This bush carries one end of a rope reel on its hub, under water in a diving suit.

- Hub seat: 36 mm across and 2.9 mm long, starting at the datum face. The same bush of the neighbouring reel begins on the other side of that face.
- Reel: hard-anodised aluminium with a 40 mm bore. The bore's land runs from 0.9 to 2.9 mm above the datum, with a 0.2 mm chamfer at its lower edge.
- The two reels must never touch each other.
- While the reel hauls, it turns with the hub and presses on the bush with up to 350 N. It slides only when idle, wound by a spring of 0.2 N m, so drag must stay well below that.
- No lubrication; sand and salt water get in.
- Needed: 80 a year.

The heavy load stands still and the sliding load is light, so a plain plastic bush is enough. Acetal slides on hard anodising without grease and hardly swells in water. The pressure is 350 N / (40 × 1.6 mm) = 5.5 MPa.

It is turned from tube. The bore is 35.91 mm, a 0.09 mm press on the seat. Pressing makes the ring grow by about as much, so the outside is cut to 39.75 mm; with the reel's coating, about 0.12 mm of play is left.

A flange 46 mm across and 0.8 mm thick keeps the reel off the datum face. With the neighbour's flange and 0.1 mm of end play at each, the reels stand 1.8 mm apart. The sleeve ends flush with the seat, at 2.9 mm, and has a 0.2 mm lead-in for the reel.

The part in build123d (millimetres):

```python
"""Inner reel bush."""

import math
from build123d import *

REEL_PLAY = 0.1
REEL_BORE = 40
REEL_LAND = 2
INNER_BUSH = (36, REEL_BORE, 46)
REEL_BUSH_FLANGE = 0.8
REEL_BUSH_PLAY = 0.25
BUSH_TIGHT = 0.09


def broken(profile):
    """The corners of a half section (r, z); a third number chamfers that corner."""
    points = []
    for before, corner, after in zip(profile[-1:] + profile[:-1], profile, profile[1:] + profile[:1]):
        if len(corner) == 2:
            points.append(corner)
            continue
        for other in (before, after):
            share = corner[2] / math.dist(corner[:2], other[:2])
            points.append(tuple(a + (b - a) * share for a, b in zip(corner[:2], other)))
    return points


def half_section(profile):
    with BuildSketch(Plane.XZ) as section:
        with BuildLine():
            Polyline(*broken(profile), close=True)
        make_face()
    return section.sketch


REEL_LIFT = REEL_BUSH_FLANGE + REEL_PLAY
REEL_BUSH_L = REEL_LIFT + REEL_LAND


def reel_bush(size):
    """Pressed on, it grows by its interference; with the reel's coat that leaves 0.12 of play."""
    seat, land, flange = (size[0] - BUSH_TIGHT) / 2, (size[1] - REEL_BUSH_PLAY) / 2, size[2] / 2
    return [(seat, 0), (flange, 0), (flange, REEL_BUSH_FLANGE), (land, REEL_BUSH_FLANGE), (land, REEL_BUSH_L, 0.2), (seat, REEL_BUSH_L)]


profile = reel_bush(INNER_BUSH)

with BuildPart() as part:
    revolve(half_section(profile), Axis.Z)

result = part.part
```
